- Closes the top of a belt-drive housing on a honey extractor, keeping fingers and splashes from the belt. The motor stands up through it.
- Datum: the large pulley's axis, and the housing's rim as height 0.
- Rim outline: circles of radius 77 mm at x = 0 and 56 mm at x = 117, joined by tangents.
- Eight 3.5 mm screws at (-71, 0), (167, 0), (-36, ±61), (52, ±63), (117, ±51).
- Motor: 65 mm across at x = 104. Its plate, with the upper face at -5.5 mm, slides 6 mm each way in x to tighten the belt.
- The plate's nuts at (83, ±36) and (148, 0) must be reached with the cover on.
- A lid swings past, 33 mm from pins at y = ±50 and height -14.5 mm.
- 1,500 a year.

The swinging lid sets the height. At the widest point, y = 77, it leaves only about 4.5 mm above the rim, so the cover is a flat plate of 2.5 mm and has no dome.

The opening is a D that leaves room for the motor at both ends of its slide and for all three nuts, so the belt can be tightened without taking the cover off. Round it a 2.2 mm lip goes down to 0.4 mm above the motor plate. It narrows the way in for splashes and stiffens the plate where the large hole weakens it, and it doesn't rub when the plate slides.

The material is black PA6-GF30, stiff enough at 2.5 mm between eight screws. A two-plate mould parted at the underside makes it without side pulls, and the lip has 5° of draft. The upper edges are rounded by 1.5 mm, and the screw holes are 3.9 mm.

The part in FreeCAD (millimetres):

```python
"""Drive cover. Heights count from the housing's feet, so its rim lies at COVER_Z, not at 0."""

from math import acos, cos, pi, radians, sin, tan

import FreeCAD as App
import Part
from FreeCAD import Vector

WALL = 2.5
BIG_R = 77
SMALL_R = 56
SMALL_X = 117
COVER_Z = 45.5
WELL_X = 62
WELL_INSET = 16
COVER_SCREWS = [(-71, 0), (SMALL_X + 50, 0), *[(x, s * y) for x, y in ((-36, 61), (52, 63), (SMALL_X, 51)) for s in (1, -1)]]
PLATE_Z = 37
PLATE_T = 3
MOTOR_Z = PLATE_Z + PLATE_T
SMALL_CLEAR = 3.9


def arc(p0, p1, p2):
    return Part.Arc(p0, p1, p2).toShape()


def line(p0, p1):
    return Part.LineSegment(p0, p1).toShape()


def oval(r0, r1, span, z):
    """Two circles and their outer tangents."""
    a = acos((r0 - r1) / span)
    big = (r0 * cos(a), r0 * sin(a))
    small = (span + r1 * cos(a), r1 * sin(a))
    big_top, big_low = Vector(big[0], big[1], z), Vector(big[0], -big[1], z)
    small_top, small_low = Vector(small[0], small[1], z), Vector(small[0], -small[1], z)
    return Part.Wire([
        arc(big_top, Vector(-r0, 0, z), big_low),
        line(big_low, small_low),
        arc(small_low, Vector(span + r1, 0, z), small_top),
        line(small_top, big_top),
    ])


def well_outline(inset, z):
    """The D round the motor."""
    r1 = SMALL_R - inset
    a = acos((BIG_R - SMALL_R) / SMALL_X)
    # The corner arcs keep their centres whatever the inset
    corner = WELL_INSET + 7
    r = corner - inset
    x = WELL_X - WELL_INSET + corner
    y = (BIG_R - corner - x * cos(a)) / sin(a)
    mid = (pi + a) / 2

    def points(s):
        return (
            Vector(x + r * cos(a), s * (y + r * sin(a)), z),
            Vector(x + r * cos(mid), s * (y + r * sin(mid)), z),
            Vector(x - r, s * y, z),
            Vector(SMALL_X + r1 * cos(a), s * r1 * sin(a), z),
        )

    top, top_mid, top_left, small_top = points(1)
    low, low_mid, low_left, small_low = points(-1)
    return Part.Wire([
        arc(top, top_mid, top_left),
        line(top_left, low_left),
        arc(low_left, low_mid, low),
        line(low, small_low),
        arc(small_low, Vector(SMALL_X + r1, 0, z), small_top),
        line(small_top, top),
    ])


def tapered_well(inset, z_top, z_bottom, taper):
    """The D, narrowing downwards by the taper angle."""
    narrowing = (z_top - z_bottom) * tan(radians(taper))
    return Part.makeLoft(
        [well_outline(inset + narrowing, z_bottom), well_outline(inset, z_top)], True, True
    )


cover = Part.Face(oval(BIG_R, SMALL_R, SMALL_X, COVER_Z)).extrude(Vector(0, 0, WALL))
well = tapered_well(WELL_INSET - 2, COVER_Z, MOTOR_Z + 0.4, 5)
opening = tapered_well(WELL_INSET, COVER_Z + WALL, MOTOR_Z + 0.4, 5)
screws = [Part.makeCylinder(SMALL_CLEAR / 2, WALL, Vector(x, y, COVER_Z)) for x, y in COVER_SCREWS]

body = cover.fuse(well).cut(opening).removeSplitter().Solids[0]
top_edges = [e for e in body.Edges if e.BoundBox.ZMin > COVER_Z + WALL - 0.1]
result = body.makeFillet(1.5, top_edges).cut(screws)
Part.show(result)
```
